The housing joins a servo motor to the reducer of a robot joint. Its datum is the face against the reducer. The reducer is 126 mm across, has an 88.1 mm bore to centre on, and is held by twelve M5 screws on a 116 mm circle, which go on through the housing into the arm's casting. There, a 126.05 mm pocket and a 77 mm hole receive it.

Behind the datum lie a ball bearing 30 × 42 × 7 from 2 to 9 mm, a stator 70 mm across from 11 to 47 mm, and an end shield with the rear bearing, 71.59 mm over its rim, from 49 to 57 mm. A grease seal 30 × 40 × 4 sits in front of the bearing. The joint's peak torque of 290 N m crosses the screwed faces. Make 80 a year.

Everything here is round and must share one axis, so the housing is turned from 6061-T6, with the seats of bearing, stator and shield bored in one chucking. Aluminium also carries the stator's heat to the casting.

A flange 126 mm across and 8 mm thick is clamped between reducer and casting. The torque puts 290/0.058/12 = 417 N on each screw's place, which the clamped faces hold by friction. A nose, 88.05 mm across and 3.5 mm high, centres the reducer and holds the seal. A 1.5 mm lip parts seal and bearing.

The body is 76 mm across and passes the 77 mm hole. The stator is glued into a 70.04 mm bore, with a 3 mm wall round it. The shield's seat is 71.5 mm, so the shield shrinks in by 0.09 mm. That stretches the 2.25 mm wall by at most 0.09/71.5, or 87 MPa.

CAD program (CadQuery, mm):

```python
"""Large motor housing."""

import cadquery as cq

# motor
d, stator_d, stack = 76, 70, 36
bearing = (30, 42, 7)
front, flange, shield = 9, 8, 8
step = 4
seal = (30, 40, 4)

# reducer
reducer_d, pcd, screws, screw = 126, 116, (15, 12), 5
out = 88

SEAT_PLAY = 0.05  # on the diameter of a pilot
PRESS = 0.02
CLEAR = {2: 2.4, 3: 3.4, 4: 4.5, 5: 5.5, 6: 6.6, 8: 9, 10: 11, 12: 13.5, 16: 17.5}

# Along a motor, back from its front face: the stator's front, the shield's two faces
stator = -front - 2
end = stator - stack - 2
back = end - shield

# Under a reducer it has a nose, which centres that reducer and holds the shaft's seal.
nose = step - 0.5
lip = min(bearing[1] / 2 - 1.5, seal[1] / 2 - 1)
seal_r = seal[1] / 2
pilot = (out + SEAT_PLAY) / 2
rim = reducer_d / 2
body = d / 2
seat, rear = stator_d / 2 + 0.02, stator_d / 2 + 0.75
outer, width = (bearing[1] - PRESS / 2) / 2, bearing[2]

# half section (r, z)
section = [
    # seal seat and nose
    (lip, nose - seal[2]), (seal_r, nose - seal[2]),
    (seal_r, nose - 0.3), (seal_r + 0.3, nose),
    (pilot - 0.5, nose), (pilot, nose - 0.5), (pilot, 0),
    # flange
    (rim - 0.5, 0), (rim, -0.5),
    (rim, -flange + 0.5), (rim - 0.5, -flange),
    # body and its rear end
    (body, -flange), (body, back + 0.3), (body - 0.3, back),
    (rear + 0.3, back), (rear, back + 0.3), (rear, end),
    # stator seat
    (seat, end), (seat, stator), (seat - 1.5, stator), (seat - 1.5, -front),
    # bearing seat
    (outer + 0.3, -front), (outer, -front + 0.3),
    (outer, width - front), (lip, width - front),
]
housing = cq.Workplane("XZ").polyline(section).close().revolve(360, (0, 0), (0, 1))

flange_holes = (
    cq.Workplane("XY")
    .polarArray(pcd / 2, screws[0], 360, screws[1])
    .circle(CLEAR[screw] / 2)
    .extrude(-flange)
)

result = housing.cut(flange_holes)
```
